On a greenhouse robot's wheel, four M6 x 16 hexagon bolts (10 mm across flats, on a 43 mm circle) clamp a disc of two 1.5 mm steel sheets to a hub tapped 11.5 mm deep, and something must spread their heads' pressure over the thin disc. It fits over the hub's 29.8 mm centring boss, which stands 4.5 mm out of the disc, and inside a circle of 66 mm left by other bolt heads. The wheel passes up to 40 N m and gets wet and muddy; the firm needs 80 pieces a year.

Four loose washers would press on four small spots, so one flat ring joins the heads and clamps the disc all the way round the boss. It is 4 mm thick, which leaves it 0.5 below the boss's end. The bolts then pass 4 mm of ring and 3 mm of disc, and 9 mm of thread is left in the hub, one and a half diameters.

The outside is 56 mm. The heads' corners reach a radius of about 27.3, so they sit fully on the ring, and 5 mm stays free to the neighbouring bolts. The bore of 30.2 slips over the boss without centring on it; that is the disc's job. The four holes are 6.6.

With no bends and no fits, it is laser-cut from S235 and powder coated against the wet.

CAD program (CadQuery, mm):

```python
"""Hub ring."""

import math
import cadquery as cq

CLEAR = {2: 2.4, 2.5: 2.9, 3: 3.4, 4: 4.5, 5: 5.5, 6: 6.6, 8: 9}


def ring(diameter, count, start=45):
    turns = [math.radians(start + 360 * k / count) for k in range(count)]
    return [(diameter / 2 * math.cos(t), diameter / 2 * math.sin(t)) for t in turns]


RIM_BORE = 30
HUB_HOLES = ring(43, 4)
HUB_RING_D = 56
HUB_RING_T = 4


result = (
    cq.Workplane("XY")
    .circle(HUB_RING_D / 2)
    .circle(RIM_BORE / 2 + 0.1)
    .pushPoints(HUB_HOLES)
    .circle(CLEAR[6] / 2)
    .extrude(HUB_RING_T)
)
```
